- Still member of a friction brake that damps a crane tool's swing. Each tool has two brakes, so 300 a year.
- Datum: the axis of the brake's 25 mm pin, which turns in it.
- On each face: a friction disc, 69 mm outside and 25 mm inside, pressed on with 5 kN.
- Brake torque: 87 N m, in both directions.
- Torque is passed to a slot 20.6 mm wide. In one brake the slot's walls reach from 68 to 87 mm from the axis and it is closed at 87, with 5.5 mm radii in its corners; in the other they reach from 72 to 82 mm.
- The same piece has to suit both places.
- A 12 mm stud crosses the piece's plane, with its centre 46 mm from the axis. As the tool swings, it comes round to 45° from the middle line of the slot.
- Rain and dust; the faces must stay flat and free of thick coatings.

Flat, with two rubbing faces: this is a laser-cut plate, 8 mm of S355. It is tumbled to take off the burrs and blackened, since paint would come off under the discs.

A round head of 35 mm radius backs the whole 69 mm friction disc. Its 25.5 mm hole turns freely on the pin. From there the plate narrows to a tongue 20 mm wide, which leaves 0.3 mm a side in the slot, so it barely knocks when the swing reverses. Where the stud comes nearest, it passes the narrowing neck with 1.4 mm to spare.

The tongue ends 86 mm from the axis. That passes right through the shorter slot and stops 1 mm before the closed end of the longer one, so one piece serves both. Its end corners are rounded to 5 mm to find the slot, and to clear the radii at the closed end.

At 82 mm the slot pushes back with 87 / 0.082 = 1,060 N. The tongue leaves the wider neck 19.5 mm before that, and bends with about 39 MPa.

CAD program (build123d, mm):

```python
"""Brake anchor. Its tongue lies in the slot that takes the brake's torque."""

import math
from build123d import *

Z = Vector(0, 0, 1)


def polar(r, angle, centre=(0, 0)):
    return centre[0] + r * math.cos(math.radians(angle)), centre[1] + r * math.sin(math.radians(angle))


def heading(a, b):
    return math.degrees(math.atan2(b[1] - a[1], b[0] - a[0]))


TONGUE_W = 20
TONGUE_REACH = 86
HANGER_PIN_D = 25
ANCHOR_T = 8
BRAKE_R = 35
PLATE_PLAY = 0.5


def rounded(corners):
    """An outline through corners (x, y, radius)."""
    with BuildSketch() as sketch:
        with BuildLine():
            Polyline(*[c[:2] for c in corners], close=True)
        make_face()
        for x, y, radius in corners:
            if radius:
                fillet(sketch.vertices().sort_by_distance((x, y, 0))[0], radius)
    return sketch.sketch


def belt(circles):
    """The outline of a belt round circles (x, y, radius), listed counter-clockwise."""
    ways = [heading(a, b) - math.degrees(math.acos((a[2] - b[2]) / math.dist(a[:2], b[:2]))) for a, b in zip(circles, circles[1:] + circles[:1])]
    with BuildSketch() as sketch:
        with BuildLine():
            for a, b, before, way in zip(circles, circles[1:] + circles[:1], ways[-1:] + ways, ways):
                if a[2]:
                    CenterArc(a[:2], a[2], before, (way - before) % 360)
                Line(polar(a[2], way, a), polar(b[2], way, b))
        make_face()
    return sketch.sketch


def holes(places, d):
    with Locations(*places):
        Hole(d / 2)


half = TONGUE_W / 2
with BuildPart() as part:
    extrude(belt([(0, 0, BRAKE_R), (0, -50, 16)]), ANCHOR_T, dir=Z)
    extrude(rounded([(-half, 0, 0), (-half, -TONGUE_REACH, 5), (half, -TONGUE_REACH, 5), (half, 0, 0)]), ANCHOR_T, dir=Z)
    holes([(0, 0)], HANGER_PIN_D + PLATE_PLAY)

result = part.part
```
